- Carries one motor of a ten-inch quadcopter out from the body. 8,000 a year, half of them for each hand.
- Datum for the front left arm: the craft's centre, x to the nose, y to the left.
- Motor axis at (137.5, 163.5). Four M3 screws on a 19 mm circle, the first at 9 degrees from x. A turning screw head, 5.7 mm across, reaches 1 mm below the motor's seat.
- The root is gripped between two flat plates 7.5 mm apart, with M3 screws at (15.25, 15.25), (24, 20) and (35.5, 9.5). The plates' edge crosses the line to the motor 173 mm from its axis.
- The right-hand arm's root begins at y = 0.
- A flat brace below takes M3 screws at (98.5, 125.1) and (93.8, 118.6).
- Three motor leads, 2.8 mm each, run along the top.
- Load: 41 N up at the motor, besides rough landings.

This is a cantilever, so bending settles it. The gap between the plates fixes 7.5 mm of thickness, faced from 8 mm plate. A 9 mm width lets three leads lie side by side. Just outside the root the stress is 41 × 167/84 = 81 MPa; 7075-T6 yields near 500 MPa, which leaves a reserve for landings.

Bending falls off towards the motor, so three 22 × 4 mm slots go there. The innermost leaves two 2.5 mm legs at 78 MPa. A window in the gripped root and another beyond the motor save more.

The brace screws sit on a side tab, 9 mm off the arm's axis, clear of the leads. An 8 mm hole clears the turning screw head.

All holes go straight through and both faces are flat, so the same arm turned over serves the other hand. One routing program makes all 8,000.

The part in FreeCAD (millimetres):

```python
"""Arm. Around the motor's axis. Turned over, the same arm serves the other hand."""

import math
import FreeCAD as App
import Part
from FreeCAD import Vector

MOTOR_X, MOTOR_Y, ARM_ANGLE = 137.5, 163.5, 54
ARM_T, ARM_W = 7.5, 9
M3_CLEAR = 3.2
STACK_PITCH = 30.5  # standard 30.5 x 30.5 M3 board pattern
STACK_AT = (STACK_PITCH / 2, STACK_PITCH / 2)
ARM_NUT_AT = (24, 20)
MID_POST_AT = (35.5, 9.5)
MOTOR_PCD, MOTOR_RELIEF_D = 19, 8  # standard motor face: four M3 on a 19 mm circle
BRACE_HOLES = [(-54, 9), (-62, 9)]  # along and across the arm, from the motor
ARM_TIP = (28, 0, 2.5)
ARM_PAD = [(19, 7, 12), (12, 9, 6), (7, 11.5, 4), (0, 9, 4), (-8, 12, 3.5), (-16, ARM_W / 2, 6)]
ARM_WINDOW = [(23.5, 0, 1.6), (12.5, 5.5, 1.6), (12.5, -5.5, 1.6)]
ARM_TAB = [(-45, ARM_W / 2, 3), (-49, 12.5, 3), (-67, 12.5, 3), (-70, ARM_W / 2, 2.5)]
ARM_FLARES = [(-169, ARM_W / 2, 8), (-172, -ARM_W / 2, 8)]
ARM_ROOT_WINDOW = [(16.5, 3, 1.6), (32, 3, 1.6), (29, 12, 3), (22, 14.5, 3), (15.5, 9, 3)]  # saves weight in aluminium
ARM_SLOT_X, ARM_SLOTS, ARM_SLOT_PITCH, ARM_SLOT_L, ARM_SLOT_W = -55, 3, 25, 22, 4  # under the leads, where the arm bends least, likewise
ARM_ROOT = [(22.5, 25, 4), (10, 16, 4), (14, 0.1, 2), (36, 0.1, 3), (42, 9, 4)]  # in the craft's frame; the roots butt in pairs


def rounded(corners):
    """A face through corners (x, y, radius)."""
    points = [Vector(c[0], c[1], 0) for c in corners]
    arcs = []
    for k, (corner, here) in enumerate(zip(corners, points)):
        back, ahead = (points[k - 1] - here).normalize(), (points[(k + 1) % len(points)] - here).normalize()
        half, radius = math.acos(back.dot(ahead)) / 2, corner[2]
        run, bulge = radius / math.tan(half), radius / math.sin(half) - radius
        arcs.append((here + back * run, here + (back + ahead).normalize() * bulge, here + ahead * run))
    edges = []
    for arc, following in zip(arcs, arcs[1:] + arcs[:1]):
        edges.append(Part.Arc(*arc).toShape())
        edges.append(Part.LineSegment(arc[2], following[0]).toShape())
    return Part.Face(Part.Wire(edges))


def slot(x, length, width):
    """A face along X with round ends, centred on (x, 0)."""
    r = width / 2
    left, right = x - length / 2 + r, x + length / 2 - r
    return Part.Face(Part.Wire([
        Part.LineSegment(Vector(left, -r, 0), Vector(right, -r, 0)).toShape(),
        Part.Arc(Vector(right, -r, 0), Vector(right + r, 0, 0), Vector(right, r, 0)).toShape(),
        Part.LineSegment(Vector(right, r, 0), Vector(left, r, 0)).toShape(),
        Part.Arc(Vector(left, r, 0), Vector(left - r, 0, 0), Vector(left, -r, 0)).toShape(),
    ]))


def on_arm(x, y):
    """A point of the craft, in the frame of the front left arm."""
    v = App.Rotation(Vector(0, 0, 1), -ARM_ANGLE).multVec(Vector(x - MOTOR_X, y - MOTOR_Y, 0))
    return v.x, v.y


def polar(radius, angle):
    return radius * math.cos(math.radians(angle)), radius * math.sin(math.radians(angle))


MOTOR_HOLES = [polar(MOTOR_PCD / 2, 45 + 90 * k) for k in range(4)]

root, root_window = ([(*on_arm(x, y), r) for x, y, r in corners] for corners in (ARM_ROOT, ARM_ROOT_WINDOW))
far_pad = [(x, -y, r) for x, y, r in reversed(ARM_PAD)]
up = Vector(0, 0, ARM_T)
arm = rounded([ARM_TIP, *ARM_PAD, *ARM_TAB, ARM_FLARES[0], *root, ARM_FLARES[1], *far_pad]).extrude(up)

cuts = [rounded(window).extrude(up) for window in (ARM_WINDOW, root_window)]
for k in range(ARM_SLOTS):
    x = ARM_SLOT_X + (k - (ARM_SLOTS - 1) / 2) * ARM_SLOT_PITCH
    cuts.append(slot(x, ARM_SLOT_L, ARM_SLOT_W).extrude(up))
cuts.append(Part.makeCylinder(MOTOR_RELIEF_D / 2, ARM_T))
for x, y in [*MOTOR_HOLES, *BRACE_HOLES, *[on_arm(*p) for p in (STACK_AT, ARM_NUT_AT, MID_POST_AT)]]:
    cuts.append(Part.makeCylinder(M3_CLEAR / 2, ARM_T, Vector(x, y, 0)))

result = arm.cut(cuts)
Part.show(result)
```
